Inside a thin stainless tube, a removable frame stops a sliding dummy. This part locates that frame and takes the blow; one a year.

- Tube bore 175.2 mm. Its weld seam runs along the bottom, at 180 degrees from the top, and may stand slightly proud. Angles run clockwise from the top, seen from the front.
- The frame is 12.7 mm thick and arrives from the front. Its mid-plane is the datum.
- Four lands on the frame reach 174.6 mm across. One, at 25 degrees, is 20 degrees wide; those at 115, 205 and 295 degrees are 14 degrees wide. Their rear edges have a 1 mm chamfer. Between lands the rim is 167.5 mm across.
- M5 screws enter each land's middle on the datum plane and must stay reachable through the tube wall.
- The frame must fit in one angular position only.
- Axial load 2 kN toward the rear.
- Free length behind the datum: 20 mm. Wet at times.

Only the ring of space between the frame's rim and the bore is free, so I use a 2.66 mm stainless strip, 16 mm wide. Rolled into the bore, it leaves 1.2 mm round the rim.

The front edge lies on the datum plane. Four notches, 6.35 mm deep, let the lands' rear halves in, and their floors meet the frame's rear face. The key notch is 20.2 degrees wide and the others 15, so the wide land enters only its own notch and that one alone sets the angle. Flared mouths catch the lands as the frame is turned.

If one of the narrow lands took all 2 kN, it would bear on about 21 × 1.37 mm inside its chamfer, or 70 MPa. Behind the notches 9.65 mm of strip remains.

Notches and outline are laser-cut flat, then the strip is rolled. It stays split by 6 degrees, about 9 mm, which straddles the seam and lets the ring be sprung shut for entry. Stainless 304 matches the tube for welding.

The part in CadQuery (millimetres):

```python
"""Stop ring. Its gap lies at x, and its front edge level with the frame's screws."""

from math import radians, tan
import cadquery as cq

TUBE_D = 177
WALL = 0.91  # stock sheet
TUBE_R = TUBE_D / 2
BORE_R = TUBE_R - WALL
FRAME_SCREW_ANGLES = [25 + 90 * k for k in range(4)]
FRAME_T = 12.7
LAND_ARCS = (20, 14, 14, 14)  # degrees; the wide one is the key
STOP_T, STOP_W, STOP_GAP, SEAM_ANGLE = 2.66, 16, 3, 180
STOP_R = BORE_R - STOP_T
NOTCH_PLAYS, NOTCH_FLARE = (0.2, 1, 1, 1), 2  # the plays are degrees
STOP_NOTCHES = [((angle - SEAM_ANGLE) % 360, land + play) for angle, land, play in zip(FRAME_SCREW_ANGLES, LAND_ARCS, NOTCH_PLAYS)]


def notch(width, depth, flare):
    """A notch with a flared mouth, from y = 0 to y = depth."""
    half = width / 2
    return [(half + flare, 0), (half, flare), (half, depth), (-half, depth), (-half, flare), (-half - flare, 0)]


ring = (
    cq.Workplane("XZ")
    .moveTo(STOP_R, 0)
    .rect(STOP_T, STOP_W, centered=False)
    .revolve(360 - 2 * STOP_GAP, (0, 0), (0, 1))
    .rotate((0, 0, 0), (0, 0, 1), STOP_GAP)
)

inner = STOP_R - STOP_T
for angle, arc in STOP_NOTCHES:
    spread = 2 * tan(radians(arc / 2))
    opening = (
        cq.Workplane("YZ", origin=(inner, 0, 0))
        .polyline(notch(inner * spread, FRAME_T / 2, NOTCH_FLARE))
        .close()
        .workplane(offset=TUBE_R - inner)
        .polyline(notch(TUBE_R * spread, FRAME_T / 2, NOTCH_FLARE))
        .close()
        .loft(ruled=True)
    )
    ring = ring.cut(opening.rotate((0, 0, 0), (0, 0, 1), angle))

result = ring
```
